Two flat plates, each 1.5 mm thick, form the centre of a quadcopter and must stay 56 mm apart, face to face. Four posts near the front and rear ends hold them, each on the axis of a 4.5 mm hole in either plate; M4 × 10 button-head screws come through from outside. In a hard landing the 1.12 kg of batteries on the upper plate are slowed at 76 m/s², so a single post may see 85 N along its axis. Rain can reach the posts' ends. With four in each aircraft, 240 are made a year.

The load is small: even where the thread leaves only a ring of 8 mm outside and 4 mm inside, 85 N / 38 mm² is 2.2 MPa. The thread sets the diameter, not the load. An 8 mm bar leaves 2 mm of wall round an M4 thread and a flat shoulder round the plate's 4.5 mm hole.

I turn the post from 6061-T6 bar and face it to 56 mm, since that length sets the plates' distance there. Each end has a blind M4 thread 12 mm deep. The screw reaches 8.5 mm in after passing the plate, so it clamps before it bottoms. The middle stays solid. Chamfers of 0.4 mm keep burrs off the seating faces, and anodising protects the post from rain.

The model, in CadQuery:

```python
"""Frame post."""

import cadquery as cq

FRAME_GAP = 56
POST_D = 8
POST_THREAD = 12
PITCH = {2: 0.4, 2.5: 0.45, 3: 0.5, 4: 0.7, 5: 0.8, 8: 1.25}


def tapped(part, face, d, depth):
    """A blind thread, with its tap drill running on."""
    part = part.faces(face).workplane(origin=(0, 0, 0)).hole(d, depth)
    return part.faces(face).workplane(origin=(0, 0, 0)).hole(d - PITCH[d], depth + 3 * PITCH[d])


length = FRAME_GAP

r = POST_D / 2
part = cq.Workplane("XY").circle(r).extrude(length).faces("<Z or >Z").edges().chamfer(0.4)
part = tapped(part, "<Z", 4, POST_THREAD)
part = tapped(part, ">Z", 4, POST_THREAD)

result = part
```
